Inside a monochromator case, light runs at two levels, 21 and 54 mm above the bench, and must not stray from one to the other. Design the divider, 800 a year. The case is 72 mm wide inside. Ribs on its side walls end 38 mm above the bench and offer a seat from below; a filter drum turns from 44 mm upward. Cheeks stand 1.2 mm out from the front wall's inner face. The grating holder turns about an upright axis 94 mm behind that face and 16 mm off the case's middle, passes through both levels, and sweeps a radius of 18.2 mm. The rear wall's inner face is 24 mm behind the axis.

A flat sheet under the ribs lies almost midway between the two beams and needs no bends, so it is laser-cut from 1.52 mm 5052 and anodised black. It is glued up against the ribs, which set its height and leave 6 mm to the drum.

It is 71 mm wide, 0.5 mm short of the case on each side, so it goes in without forcing. The front edge stops 1.5 mm from the wall, 0.3 mm clear of the cheeks. In front of the holder, the sheet ends 20 mm before the grating axis. That is as far as a straight edge can go: the turning holder passes 1.8 mm away. Light can still cross behind that edge, round the gratings, so the divider reduces stray light and doesn't seal the levels. With a straight edge alone, the whole 72 mm width would be open for 44 mm, back to the rear wall, yet the holder sweeps only 36.4 mm of it. So a tongue beside the holder, 31.5 mm wide, runs on along the side wall farther from the axis. It too keeps 1.8 mm from the turning holder, and ends 23.5 mm behind the axis, 0.5 mm short of the rear wall. It closes 1370 of those 3168 mm², and the holder itself fills part of the rest; the gap round the gratings stays.

CAD program (build123d, mm):

```python
"""Baffle.

x = 0 is the middle of the case. The grating axis stands at x = -16, y = 0, and the front wall lies toward -y.
z = 0 is the sheet's underside, 36.48 mm above the bench.
"""

from build123d import *

WALL = 4
SHEET = 1.52
MONO_W = 80
MONO_FRONT = -98
MONO_REAR = 28


def rect(x0, x1, y0, y1, r=0, mode=Mode.ADD):
    with Locations(((x0 + x1) / 2, (y0 + y1) / 2)):
        RectangleRounded(x1 - x0, y1 - y0, r, mode=mode) if r else Rectangle(x1 - x0, y1 - y0, mode=mode)


with BuildPart() as part:
    with BuildSketch():
        rect(-MONO_W / 2 + WALL + 0.5, MONO_W / 2 - WALL - 0.5, MONO_FRONT + WALL + 1.5, -20, 2)
        # A tongue beside the grating holder; it starts well within the sheet
        rect(4, MONO_W / 2 - WALL - 0.5, -40, MONO_REAR - WALL - 0.5, 2)
    extrude(amount=SHEET)

result = part.part
```
